The front idler of a tracked chassis turns in a welded fork. One side of the fork needs a piece that carries the axle in the arm and can be fitted after the idler is in place.

Distances count from the idler's middle, along the axle:
- The bearing's inner ring, 17 mm bore and 24.4 mm outside, ends at 38 mm. The hub around it ends at 39 mm, with a 40 mm opening.
- The fork arm lies from 45 to 60 mm, with a 24.2 mm hole. Welding may shift it by about 1 mm either way.
- The axle is 17 mm in diameter up to 62.5 mm. Beyond it, an M12 nut and a 24 mm washer clamp the bearing with 17 kN.
- The arm takes 3.6 kN across the axle.

Make 200 a year, for wet and dirty work.

If the nut pressed on the arm, it would bend the fork until the arm met the turning hub. So this is a plain sleeve that slides through the arm and carries the clamp force straight to the inner ring.

It is 25 mm long and reaches from 38 to 63 mm. It stands 3 mm proud of the arm, enough for the 1 mm weld error, and ends 0.5 mm past the axle's shoulder, so the nut always clamps.

The outside is 24 mm: under the ring's 24.4, so it touches nothing that turns, and 0.2 mm loose in the arm. The bore is 17.3 mm for the axle.

I drill and face it from bright S235 bar. The 0.5 mm chamfers leave 152 mm² at the ends, so clamping gives 110 MPa. In the arm, 3,600 / (24 x 15) is 10 MPa.

The model, in build123d:

```python
"""Fork sleeve. It goes through its arm after the idler is in, and slides there, so that the fork's width needn't be exact.
Z runs outward along the axle; z = 0 is the end on the bearing's inner ring, 38 mm from the idler's middle."""

from build123d import *

spacer_d = 24
spacer_bore = 17.3
lead_in = 0.5
fork_sleeve = 25


def half_section(points):
    """A half section about Z from (radius, z) corners; a third number rounds that corner."""
    with BuildSketch(Plane.XZ) as section:
        with BuildLine():
            Polyline([p[:2] for p in points], close=True)
        make_face()
        for r, z, radius in (p for p in points if len(p) == 3):
            fillet(section.vertices().sort_by_distance((r, z, 0))[0], radius)
    return section.sketch


def ring_section(bore, outside, z0, z1, edge=lead_in):
    a, b = bore / 2, outside / 2
    return half_section([(a + edge, z0), (b - edge, z0), (b, z0 + edge), (b, z1 - edge), (b - edge, z1), (a + edge, z1), (a, z1 - edge), (a, z0 + edge)] if edge else [(a, z0), (b, z0), (b, z1), (a, z1)])


with BuildPart() as part:
    revolve(ring_section(spacer_bore, spacer_d, 0, fork_sleeve), Axis.Z)

result = part.part
```
